When this prosthetic knee bends, the underside of its head comes into view. We want a smooth cap there; 300 a year.

Datum: the head's front pivot, x forward, z up. The head is 38 mm wide, and its front is an upright cylinder of 19 mm radius about x 16. Its underside is a plane that passes (-15.3, -20.7) and rises forward at 22 degrees. Between 11.5 and 18.7 mm along it from that point, a nose 26 mm wide stands 13 mm out, with 3 mm radii at its root. A 3.4 mm hole crosses the nose 5.5 mm below the plane, with an M3 screw from behind. Ahead of the nose, three M6 bolt heads of 10 mm diameter hang below the plane, down to z -12.5; they stand at x 14, one in the middle and one 10.5 mm to each side.

The nose takes the knee's stop load on its rear face; the cap must take none of it. A cover outside leaves 40 mm of radius about the pivot. The cap sees only knocks and sweat.

The cap carries no load, so its shape follows its looks and its neighbours. It goes on with the head's 19 mm radius and closes below in half an ellipse, down to z -33.5. Its farthest point is 39.2 mm from the pivot, inside the 40 mm allowed.

Behind, a solid saddle fits round the nose with 0.5 mm to spare in width and depth. The pocket's mouth is bevelled, because the nose's root radii would otherwise hold the cap off the head.

About 4 mm of plastic remains ahead of the nose. That takes a 4 mm long threaded insert, set in hot, for the M3 screw from behind, so no screw shows in front. The rest is hollow with a 2 mm wall, which leaves room for the three bolt heads.

I print it in PA12 powder and paint it. A mould for this hollow shape wouldn't pay at 300 a year.

The model, in OpenSCAD:

```openscad
// Knee cap.

$fn = 96;
eps = 0.01;

HEAD_C = [-22, -4];  // C, the head's rear pivot, from its front pivot, with the knee straight
FORK_OUT = 19;
HEAD_FRONT = 35;
CAP_AXIS = HEAD_FRONT - FORK_OUT;
CHIN_LEAN = 22;  // from C, square to the seam of the cap
SEAM_DROP = 18;
NOSE_DROP = 31;
STOP_FACE = 11.5;
NOSE_T = 7.2;
NOSE_W = 26;
NOSE_ROOT = 3;
CAP_WAIST = -6;
CAP_DEPTH = 27.5;
CAP_WALL = 2;
CAP_BACK = 15;
CAP_HOLLOW = 22.8;
CAP_SCREW_DROP = 23.5;

// The frame of the chin: x along the seam of the cap, z square to it, origin below C.
module chin() {
    translate([HEAD_C.x, 0, HEAD_C.y])
        rotate([0, -CHIN_LEAN, 0])
            translate([0, 0, -SEAM_DROP])
                children();
}

// A box that runs forward and down from the origin.
module ahead(size) {
    translate([0, -size.y / 2, -size.z])
        cube(size);
}

module bullet(wall) {
    r = FORK_OUT - wall;
    translate([CAP_AXIS, 0, CAP_WAIST])
        rotate_extrude($fn = 180)
            polygon([
                for (a = [-90 : 2 : 0]) [r * cos(a), (CAP_DEPTH - wall) * sin(a)],
                [r, CAP_DEPTH + 1],
                [0, CAP_DEPTH + 1]
            ]);
}

module hollow() {
    intersection() {
        bullet(CAP_WALL);
        chin() translate([CAP_HOLLOW, 0, 1]) ahead([60, 60, 60]);
    }
}

module nose_pocket() {
    w = NOSE_W + 0.5;
    h = NOSE_DROP - SEAM_DROP + 0.5;
    mouth = NOSE_W / 2 + NOSE_ROOT;
    translate([STOP_FACE, 0, 0])
        rotate([90, 0, 90])
            linear_extrude(NOSE_T) {
                translate([-w / 2, -h]) square([w, h + eps]);
                // its mouth clears the nose's radii
                polygon([
                    [-mouth, eps], [-mouth, 0], [-NOSE_W / 2, -NOSE_ROOT],
                    [NOSE_W / 2, -NOSE_ROOT], [mouth, 0], [mouth, eps]
                ]);
            }
}

module cap() {
    difference() {
        intersection() {
            union() {
                bullet(0);
                // saddle for the head's nose
                chin() translate([CAP_BACK, 0, 0])
                    ahead([CAP_HOLLOW - CAP_BACK, NOSE_W + 4, CAP_SCREW_DROP - SEAM_DROP]);
            }
            chin() translate([CAP_BACK, 0, 0]) ahead([60, 60, 60]);
        }
        hollow();
        chin() {
            nose_pocket();
            // screw hole
            translate([STOP_FACE + NOSE_T - eps, 0, SEAM_DROP - CAP_SCREW_DROP])
                rotate([0, 90, 0])
                    cylinder(r = 4 / 2, h = 8 + eps);
        }
    }
}

cap();
```
